The first axis of a floor-standing robot arm has an end stop that gives way by 11° each way before it holds, so the structural steel upright that takes the blow needs a carrier that turns freely about that axis. Measured from the axis and from the level ledge on which the carrier runs, the iron journal is 134 mm across and 16.5 mm high, the upright is 20 mm thick with a tenon at radii of 92 to 126 mm that ends 2 mm above the ledge, a wall stands at 148 mm radius, turning screw heads pass 13 mm up out to 79 mm radius, and at each end of the swing a fixed face lies 50 mm from the upright's middle plane. The hardest stop strikes the upright with 32 kN at 88 mm radius and holds it with 24 kN at 116 mm; 400 are needed a year.

The two forces on the upright differ by 8 kN, and the carrier has to bring that difference to the journal. A flat ring with one arm does this, laser-cut from 12 mm S355 plate, which leaves 1 mm under the screw heads and welds well to the upright.

- **Bore:** 134.4 mm, so the ring turns with 0.2 mm of play all round and the cut edge needs no machining.
- **Arm:** 44 mm wide and 140 mm out from the axis. At the slot's inner end it bends with 8 kN × 92 mm = 736 N m. With the slot taken out, its section modulus is 12×(44³ - 20.6³)/(6×44) = 3,475 mm³, so the stress is 212 MPa against a yield of 355. Fillets of 10 mm lead it into the ring, which is 14.8 mm wide; how that bends over the journal has to be tested.
- **Slot:** 34.6 × 20.6 mm, 0.3 mm clear of the tenon on each side. The tenon ends 2 mm short of the underside, which leaves room for a weld there.

Zinc plating follows welding, so that it covers the seam too.

The part in CadQuery (millimetres):

```python
"""J1 trailing ring."""

import math
import cadquery as cq

PEDESTAL_R = 67
STOP_RING_R = 82
TRAILER = 12
TRAILER_ARM = 44
PADDLE_R = (83, 138)
PADDLE = 20
TENON = (92, 126)


def polar(radius, degrees):
    return radius * math.cos(math.radians(degrees)), radius * math.sin(math.radians(degrees))


def lobed(tip, width, corner, fillet, height):
    """A ring of the J1 stop with one lobe along x."""
    reach = STOP_RING_R + fillet + 0.1
    half = width / 2
    root = math.sqrt(reach**2 - (half + fillet) ** 2)

    # A short straight, tangent to both, joins each hollow fillet to the ring
    way = math.degrees(math.asin((half + fillet) / reach) + math.acos((STOP_RING_R + fillet) / reach))
    ring_x, ring_y = polar(STOP_RING_R, way)
    dx, dy = polar(fillet, way + 180)
    end_x, end_y = root + dx, half + fillet + dy
    dx, dy = polar(fillet, (way + 180 + 270) / 2)
    mid_x, mid_y = root + dx, half + fillet + dy

    return (
        cq.Workplane("XY")
        .moveTo(ring_x, ring_y)
        .threePointArc((-STOP_RING_R, 0), (ring_x, -ring_y))
        .lineTo(end_x, -end_y)
        .threePointArc((mid_x, -mid_y), (root, -half))
        .lineTo(tip, -half)
        .lineTo(tip, half)
        .lineTo(root, half)
        .threePointArc((mid_x, mid_y), (end_x, end_y))
        .close()
        .extrude(height)
        .edges("|Z and >X")
        .fillet(corner)
    )


bore = cq.Workplane("XY").circle(PEDESTAL_R + 0.2).extrude(TRAILER)
slot = (
    cq.Workplane("XY")
    .moveTo((TENON[0] + TENON[1]) / 2, 0)
    .rect(TENON[1] - TENON[0] + 2 * 0.3, PADDLE + 2 * 0.3)
    .extrude(TRAILER)
    .edges("|Z")
    .fillet(0.5)
)
trailer = lobed(PADDLE_R[1] + 2, TRAILER_ARM, 8, 10, TRAILER).cut(bore).cut(slot)

result = trailer
```
